Five 19-inch front panels close the rack of a vacuum station. This part gives their screws a hold on the steel posts left and right of the opening.

- The posts are 698.4 mm high and 487.9 mm apart.
- Panel screws are M5, 465 mm apart across the rack, centred in the opening.
- Their heights from the posts' foot: 22.5, 71, 210, 273.5, 375.5, 420, 491.5, 525 and 672 mm.
- Instrument cases 447 mm wide pass between the two sides from the front.
- One unit, an estimated 5 kg with its centre 140 mm behind the panel, hangs on four screws alone, 71.5 mm apart in height. Each lower screw is pulled with 5 x 9.81 x 140 / 71.5 / 2 = 48 N.
- Panels come off for service.
- Yearly need: 60.

The width is the tight dimension. Posts 487.9 mm apart and cases of 447 mm leave 20.4 mm on each side. The strip is 19 mm wide, so a case passes with 1.4 mm to spare.

It is a flat of S235, cut by laser from 3.04 mm sheet and welded to the post along one edge. The nine holes are tapped M5 directly, which gives almost four turns of thread. That is enough for a pull of 48 N, and there are no loose nuts to reach behind a panel.

The holes lie 11.4 mm from the welded edge, which puts the two rows 465 mm apart, and 7.6 mm from the free edge.

The strip is flat and its holes go right through, so the same piece serves both posts: turned half round about its length, it keeps its heights.

CAD program (build123d, mm):

```python
"""Rack strip."""

from collections import namedtuple
from build123d import *

RIGHT = (1, 0, 0)
BACK = (0, 1, 0)
UP = (0, 0, 1)
HEIGHT = 800
FLOOR_GAP = 100
TUBE = 38.1
RAIL_H = 63.5
DECK = FLOOR_GAP + RAIL_H  # top of the bottom rails
TOP = FLOOR_GAP + HEIGHT
CEILING = TOP - TUBE  # underside of the top rails
POST_L = CEILING - DECK
RACK_POST_X = 545
THICK_SHEET = 3.04
RACK_X = (TUBE + RACK_POST_X - TUBE / 2) / 2
RACK_HOLES = 465
RACK_STRIP_W = 19
Unit = namedtuple("Unit", "name z high deep inset")
BLANK_UNIT = Unit("Blank", 164, 44, 0, 22)
POWER = Unit("Power", 208.5, 191, 510, 26)
DRIVE = Unit("Drive", 400, 176, 320, 37)
GAUGE = Unit("Gauge", 576.5, 85.5, 280, 7)
CONTROL = Unit("Control", 662.5, 199, 0, 26)
UNITS = (BLANK_UNIT, POWER, DRIVE, GAUGE, CONTROL)
CUT = Mode.SUBTRACT
STANDING = (Align.CENTER, Align.CENTER, Align.MIN)


def aim(at, z=UP, x=None):
    """A place whose z (and x) point as given."""
    return Plane(at, x_dir=x or (BACK if abs(z[0]) > 0.01 else RIGHT), z_dir=z).location


def about(size, middle=0):
    return middle - size / 2, middle + size / 2


def block(x, y, z, mode=Mode.ADD, r=0):
    """A block between the given limits; r rounds its edges along z."""
    with BuildSketch(Plane.XY.offset(z[0])) as sketch:
        with Locations((sum(x) / 2, sum(y) / 2)):
            RectangleRounded(x[1] - x[0], y[1] - y[0], r) if r else Rectangle(x[1] - x[0], y[1] - y[0])
    extrude(sketch.sketch, z[1] - z[0], mode=mode)


def rods(d, starts, way, length, mode=Mode.ADD):
    with Locations(*[aim(start, way) for start in starts]):
        Cylinder(d / 2, length, align=STANDING, mode=mode)


def drill(d, starts, way, depth):
    rods(d, starts, way, depth, CUT)


def rack_screw_zs(unit):
    return sorted({unit.inset, unit.high - unit.inset})


wide = RACK_STRIP_W
hole_x = RACK_X - RACK_HOLES / 2 - TUBE
hole_zs = [unit.z + z - DECK for unit in UNITS for z in rack_screw_zs(unit)]

with BuildPart() as flat:
    block((0, wide), about(THICK_SHEET), (0, POST_L))
    drill(5, [(hole_x, -THICK_SHEET / 2, z) for z in hole_zs], BACK, THICK_SHEET)

result = flat.part
```
